On the lid of a vacuum pot, a clear pane has to be held down on its O-ring while the pot is at room pressure. Take the lid's axis and top face as datum.

- Pane: a flange of 128 mm diameter lies just below the top face. A 119 mm step rises 5.1 mm above it and must stay visible and protected at its edge.
- The O-ring pushes the pane up; vacuum later relieves this.
- Fastening points in the lid: four M6 threads, 9.5 mm deep, on a 142 mm circle at 45° to the x axis. M6 × 12 bolts are stocked.
- Two fittings stand at x = ±85 mm. Their taper studs, up to 13.8 mm across, enter the lid, and their shoulders stop 8 mm above it. They must turn freely.
- Indoor use, wiped with isopropanol. 500 a year.

A flat plate does this job, so I laser-cut it from 6 mm steel, deburr it and powder coat it. No machining follows.

The 120 mm bore clears the pane's step by 0.5 mm and overlaps its flange by 4 mm all round. At 6 mm the ring stands 0.9 mm above the pane, which shields the edge. It also leaves 6 mm of each bolt in the lid and 2 mm below the fittings' shoulders.

The outside is 162 mm, which leaves 6.7 mm of metal beyond the bolt holes. At that size the fittings' holes would break through the edge, so two tapered ears carry the plate out to x = ±100 mm and close it around them. These holes are 15 mm, for clearance only.

The bolt holes are 6.6 mm, a little more than the plate's thickness, which suits the laser.

The part in CadQuery (millimetres):

```python
"""Clamp ring."""

import cadquery as cq

RING_D, RING_BORE, RING_T = 162, 120, 6
EAR_X, EAR_TIP_W, EAR_ROOT_X, EAR_ROOT_W, EAR_R = 100, 20, 77, 46, 1
BOLT_CIRCLE, BOLTS, BOLT_START, BOLT_CLEAR = 142, 4, 45, 6.6
FITTING_X = 85
FITTING_CLEAR = 15

ear = (
    cq.Workplane("XY")
    .polyline([
        (EAR_ROOT_X, -EAR_ROOT_W / 2),
        (EAR_X, -EAR_TIP_W / 2),
        (EAR_X, EAR_TIP_W / 2),
        (EAR_ROOT_X, EAR_ROOT_W / 2),
    ])
    .close()
    .extrude(RING_T)
)

clamp = (
    cq.Workplane("XY")
    .circle(RING_D / 2)
    .extrude(RING_T)
    .union(ear)
    .union(ear.mirror("YZ"))
    .edges("|Z")
    .fillet(EAR_R)
)

clamp = (
    clamp.faces(">Z")
    .workplane(origin=(0, 0, 0))
    .hole(RING_BORE)
    .rarray(2 * FITTING_X, 1, 2, 1)
    .hole(FITTING_CLEAR)
    .polarArray(BOLT_CIRCLE / 2, BOLT_START, 360, BOLTS)
    .hole(BOLT_CLEAR)
)

result = clamp
```
